Two of these blocks carry the cross shaft that drives a laboratory robot's bridge, which makes 80 a year. Each holds a ball bearing of 8 x 16 x 5 mm with its axis 10 mm in front of a flat 6 mm rear panel, through which two M4 x 16 screws come from behind, 13 mm above and below the axis. The bearing's outer side must be flush with the block, since a pulley follows after a 0.5 mm shim, the shaft passes right through, and belts load the bearing with up to 80 N, of which about 55 N pull away from the panel.

The bearing needs a true seat close to the panel, and the screws need thread beside it. I mill the block from 6061 and bore the seat from the bearing's side in the same clamping. The seat stays free of anodising.

The seat is 15.99 mm wide for a light press fit and 5 mm deep, so the bearing ends flush. Behind it a 14 mm hole leaves a 1 mm shoulder for the outer ring and clears the inner ring and shaft.

The block is 12 mm thick, which centres the M4 threads with 4 mm of metal on each side. They are 11 mm deep for the 10 mm of screw beyond the panel, and pass the bearing with a 3 mm wall. At 36 mm high and 22 mm deep, the block keeps 4 mm in front of the bearing. The 55 N pull acts at the bearing's middle, 9.5 mm from the block's inner edge, and the screws sit 6 mm from that edge. So it puts 55 x 9.5 / 6 / 2, or about 44 N, on each screw, which is still little for an M4.

The part in build123d (millimetres):

```python
"""Bearing block. The shaft's axis is z, and z = 0 is the outer face, flush with the bearing. The rear panel lies at x = 10; y is upright."""

import math
from build123d import *

RIGHT = (1, 0, 0)
UP = (0, 0, 1)
SIDES = (-1, 1)  # the two sides of the shaft's axis, along y
CUT = Mode.SUBTRACT
PITCH = {3: 0.5, 4: 0.7, 5: 0.8, 6: 1}
TAP_DRILL = {3: 2.5, 4: 3.3, 5: 4.2, 6: 5}
POINT = math.tan(math.radians(31))  # height of a 118 degree drill point, over its radius
BEARING_TIGHT = 0.01
CELL = 20
HALF = CELL / 2
BEARING_BLOCK, BEARING_SCREW, SHAFT_SEAT = (12, 22, 36), 13, 16 - BEARING_TIGHT


def seat(point, way, along=None):
    """A place whose z points along way."""
    return Location(Plane(origin=point, x_dir=along, z_dir=way))


def middle(span):
    return (span[0] + span[1]) / 2


def size(span):
    return span[1] - span[0]


def about(width, centre=0):
    return centre - width / 2, centre + width / 2


def block(x, y, z, mode=Mode.ADD):
    with Locations((middle(x), middle(y), middle(z))):
        Box(abs(size(x)), abs(size(y)), abs(size(z)), mode=mode)


def bored(points, way, d, depth):
    """Flat-bottomed or through holes in the face that looks along way."""
    with Locations(*[seat(point, way) for point in points]):
        Cylinder(d / 2, depth, align=(Align.CENTER, Align.CENTER, Align.MAX), mode=CUT)


def drilled(points, way, d, depth):
    """Blind holes that end in the drill's point."""
    bored(points, way, d, depth)
    with Locations(*[seat(point, way) * Pos(0, 0, -depth) for point in points]):
        Cone(0, d / 2, POINT * d / 2, align=(Align.CENTER, Align.CENTER, Align.MAX), mode=CUT)


def tapped(points, way, thread, depth):
    """Blind threads, drilled two pitches deeper."""
    bored(points, way, thread, depth)
    drilled(points, way, TAP_DRILL[thread], depth + 2 * PITCH[thread])


t, depth, height = BEARING_BLOCK
with BuildPart() as housing:
    block((HALF - depth, HALF), about(height), (-t, 0))
    bored([(0, 0, 0)], UP, SHAFT_SEAT, 5)  # N7 seat of a 688 bearing
    bored([(0, 0, 0)], UP, 14, t)
    tapped([(HALF, k * BEARING_SCREW, -t / 2) for k in SIDES], RIGHT, 4, 11)

result = housing.part
```
